It closes a toy quadcopter's electronics housing from below and holds its 12 g battery pack. Datum: floor z = 0, y forward; mm.

- Housing rim: z = 12.5, 30.7 × 49.7, centre y = 2. Screws of 1.4 at (±16.4, 19), (±16.4, −16.5). Eight tabs, 1.7 × 3.2 and 0.95 deep, at (±15.1, ±2.7), (±2.7, 26.6), (±2.7, −22.6), tie the arms.
- Pack: 43 long, centred on y = 0 when home. Top flange 23 wide, z = 10.3 to 11.3; below, 20 wide ahead of y = −11.2, but for four lugs out to the flange's width, 1.3 long from y = 17.8 and −0.2 forward, which stop it when it is drawn back 6. Flange notches 4.2 long lie at y = 16 and −2.
- It lifts in 6 behind home and slides forward. Two slots in its top, 4.2 wide, take a catch: one at y = −14.6 to −12.9 when it is home, the other, 6 ahead of that, when it lifts in.
- Battery plug: flange 8 × 1.7, x = 4.5, y = 22.8 to 24.5, down to z = 6.2. Its body is 5.6 × 3, y = 21.5 to 24.5; two pins reach back from it to y = 17 at z = 8.2, and the cover must pass them from below. Hold it against push and pull.
- Let heat out.
- 200,000 a year; no side cores.

Cover, battery bay and catch can be one injection moulding, because ABS is stiff enough for a 1 mm plate and springy enough for the catch.

The bay is 23.5 mm wide inside. Four hooks at y = 10 and −8 reach 1.3 mm under the pack's flange. They pass its notches when the pack is 6 mm back and hold it once it slides home. Windows above them let the core form their upper faces without slides.

The catch is a tongue 14 mm wide, cut free on three sides, with a nub 8.5 mm from its root. It lifts about 0.7 mm, so the strain is 1.5 × 1 × 0.7/8.5² = 1.5%. The nub's flanks are 40° on the way in and 55° on the way out.

A T-shaped slot holds the plug's flange with 0.03 mm of play at each face in the plate, which the draft widens to 0.09 mm at the flange's lower end, and its cheeks also stop the pack. Eight openings fit the housing's tabs. Eighteen slots are meant to let heat out, but the pack, once home, lies 0.2 mm below them all: six meet its plain top, and twelve meet vents that lead only into its closed case, so little air passes. A further opening in the plate, 6 × 2 mm at (−4.5, 23), therefore lets air through ahead of the pack, where the way down is clear.

CAD program (build123d, mm):

```python
"""Belly cover."""

import math
from functools import cache
from build123d import *

NOSE_Y, TAIL_Y, WING_X = 51, -47, 41
ROTORS = {
    "nose": (0, NOSE_Y, 270, 106, 1),
    "right": (WING_X, 0, 180, 151, -1),
    "tail": (0, TAIL_Y, 90, 99, 1),
    "left": (-WING_X, 0, 0, 15, -1),
}
SIDES = (1, -1)
DRAFT, FINE_DRAFT = 1, 0.6
WALL = 1
LOW = (Align.CENTER, Align.CENTER, Align.MIN)
HIGH = (Align.CENTER, Align.CENTER, Align.MAX)
CLEAR_D = 1.6
BOSS_D = 3.2
WING_UNDER = 21
TUB_W, TUB_L, TUB_Y, TUB_R, TUB_WALL = 30.4, 49.4, 2, 4, 1.2  # centre housing
RIM_Z = 12.5
TAB_W = 3.2
TAB_T = 1.7
TAB_PITCH = 5.4
TAB_PLAY = 0.1
TAB_EDGE = 1.5
COVER_SCREWS = [(s * 16.4, y) for s in SIDES for y in (19, -16.5)]
PLUG_X, PLUG_W, PLUG_T = 4.5, 5.6, 3  # two-pole battery plug, 2.54 mm pitch
FLANGE_W = 8
FLANGE_T = 1.7
FLANGE_PLAY = 0.03
PIN_L = 4.5
COVER_Z = RIM_Z - WALL  # belly cover
RIM_FLARE = (WING_UNDER - RIM_Z) * math.tan(math.radians(DRAFT))
PACK_L = 43
PACK_TOP = 11.3
CASE_W = 20
CASE_TOP = PACK_TOP - WALL
BAY_W, BAY_WALL, BAY_BOTTOM, BAY_REAR = 23.5, 1.2, 5.5, -11  # bay, hooks and detent
BAY_FRONT = PACK_L / 2 + PLUG_T + FLANGE_PLAY
BAY_LEAD_IN = 0.7
HOOK_YS, HOOK_L, HOOK_IN, HOOK_TOP = (10, -8), 3.6, CASE_W / 2 + 0.2, CASE_TOP - 0.1
TONGUE_ROOT, TONGUE_L, TONGUE_W = -5, 10.3, 14
DETENT_Y, DETENT_W, DETENT_FLAT, DETENT_H = -13.5, 3.6, 0.3, 1
DETENT_FLANKS = (40, 55)  # the rear one lets the pack in, the front one holds it
VENT_W, VENT_L, VENT_PITCH = 1.2, 5, (2.6, 6.5)
FRONT_VENT_AT, FRONT_VENT_SIZE = (-4.5, 23), (6, 2)  # ahead of the pack, which covers the slots


def drafted(plan, z0, z1, angle):
    """The plan at z0, drawn to z1 with walls that lean in by the angle (out, if that is negative)."""
    neutral = Plane((0, 0, z0), z_dir=(0, 0, z1 - z0))
    blocks = [Solid.extrude(Pos(0, 0, z0) * face, (0, 0, z1 - z0)) for face in plan.faces()]
    return Part([block.draft([face for face in block.faces() if abs(face.normal_at().Z) < 0.5], neutral, angle) for block in blocks])


def rotor_place(name, z=0):
    """At a rotor's axis, with x along its arm toward the middle."""
    x, y, heading, *_ = ROTORS[name]
    return Location((x, y, z), (0, 0, heading))


def arm_length(name):
    """From a rotor's axis to the outside of the housing."""
    x, y, *_ = ROTORS[name]
    return abs(x) - TUB_W / 2 if x else abs(y - TUB_Y) - TUB_L / 2


def arm_roots():
    """Where each arm's tabs stand on the rim, just outside the wall's inner face."""
    return [rotor_place(name) * Pos(arm_length(name) + TUB_WALL - RIM_FLARE - TAB_T / 2 - 0.1, 0) for name in ROTORS]


def hook_windows():
    """The mould reaches the upper side of the hooks through these."""
    with BuildPart() as windows:
        with Locations(*[(s * (HOOK_IN + BAY_W / 2 - 0.1) / 2, y, HOOK_TOP) for s in SIDES for y in HOOK_YS]):
            Box(BAY_W / 2 - HOOK_IN + 0.2, HOOK_L + 0.2, RIM_Z - HOOK_TOP, align=LOW)
    return windows.part


def detent_flanks(depth):
    """Where the detent's rear and front flank lie in y, so far below the cover."""
    return [DETENT_Y + s * (DETENT_FLAT / 2 + (DETENT_H - depth) / math.tan(math.radians(angle))) for s, angle in zip((-1, 1), DETENT_FLANKS)]


def plug_way():
    """The T that the battery plug and its flange slide down in, and the window that its pins pass."""
    with BuildSketch() as way, Locations((PLUG_X, BAY_FRONT)):
        Rectangle(PLUG_W + 0.4, PLUG_T + PIN_L + 0.4, align=(Align.CENTER, Align.MAX))
        Rectangle(FLANGE_W + 0.4, FLANGE_T + 2 * FLANGE_PLAY, align=(Align.CENTER, Align.MAX))
    return way.sketch


def hook():
    with BuildPart() as catch:
        Box(BAY_W / 2 + 0.4 - HOOK_IN, HOOK_L, 1.2, align=HIGH)
        chamfer(catch.edges().filter_by(Axis.X), 0.3)
    return catch.part


@cache
def make_belly_cover():
    with BuildPart() as cover:
        with BuildSketch(Plane.XY.offset(COVER_Z)):
            with Locations((0, TUB_Y)):
                RectangleRounded(TUB_W + 2 * RIM_FLARE, TUB_L + 2 * RIM_FLARE, TUB_R + RIM_FLARE)
            with Locations(*arm_roots()):
                RectangleRounded(TAB_T + 2 * TAB_EDGE, TAB_PITCH + TAB_W + 2 * TAB_EDGE, 1.5)
                with GridLocations(0, TAB_PITCH, 1, 2):
                    Rectangle(TAB_T + TAB_PLAY, TAB_W + 3 * TAB_PLAY, mode=Mode.SUBTRACT)
            with Locations(*COVER_SCREWS):
                Circle(BOSS_D / 2 + 0.4)
                Circle(CLEAR_D / 2, mode=Mode.SUBTRACT)
            with Locations((0, 6.4)), GridLocations(*VENT_PITCH, 6, 3):
                SlotOverall(VENT_L, VENT_W, rotation=90, mode=Mode.SUBTRACT)
            with Locations(FRONT_VENT_AT):
                Rectangle(*FRONT_VENT_SIZE, mode=Mode.SUBTRACT)
            with Locations((0, TONGUE_ROOT)):  # the detent's tongue is cut free on three sides
                Rectangle(TONGUE_W + 2, TONGUE_L + 1, align=(Align.CENTER, Align.MAX), mode=Mode.SUBTRACT)
                Rectangle(TONGUE_W, TONGUE_L, align=(Align.CENTER, Align.MAX))
            add(plug_way(), mode=Mode.SUBTRACT)
        extrude(amount=WALL)
        with BuildSketch(mode=Mode.PRIVATE) as bay:
            with Locations((0, BAY_REAR)):
                Rectangle(BAY_W + 2 * BAY_WALL, BAY_FRONT + BAY_WALL - BAY_REAR, align=(Align.CENTER, Align.MIN))
                fillet(bay.vertices().group_by(Axis.Y)[-1], 2)
                Rectangle(BAY_W, BAY_FRONT - BAY_REAR, align=(Align.CENTER, Align.MIN), mode=Mode.SUBTRACT)
            with Locations((BAY_WALL - CASE_W / 2, PACK_L / 2)):  # stop of the pack
                Rectangle(BAY_WALL, PLUG_T + 0.5, align=(Align.CENTER, Align.MIN))
            with Locations((PLUG_X, PACK_L / 2)):  # cheeks behind the plug's flange, which stop the pack too
                Rectangle(FLANGE_W + 0.4 + 2 * WALL, PLUG_T + 0.5, align=(Align.CENTER, Align.MIN))
            add(plug_way(), mode=Mode.SUBTRACT)
        add(drafted(bay.sketch, COVER_Z, BAY_BOTTOM, FINE_DRAFT))
        with BuildSketch(Plane.XZ.offset(-BAY_REAR)), Locations((0, BAY_BOTTOM)):  # lead-in of the side walls
            Trapezoid(BAY_W + 2 * BAY_LEAD_IN, 2 * BAY_LEAD_IN, 55, align=(Align.CENTER, Align.MIN))
        extrude(amount=BAY_REAR - PACK_L / 2, mode=Mode.SUBTRACT)
        with Locations(*[(s * (HOOK_IN + BAY_W / 2 + 0.4) / 2, y, HOOK_TOP) for s in SIDES for y in HOOK_YS]):
            add(hook())
        add(hook_windows(), mode=Mode.SUBTRACT)
        with BuildSketch(Plane.YZ):
            Polygon(*((y, COVER_Z - DETENT_H) for y in detent_flanks(DETENT_H)), *((y, COVER_Z) for y in detent_flanks(0)[::-1]), align=None)
        extrude(amount=DETENT_W / 2, both=True)
    return cover.part


result = make_belly_cover()
```
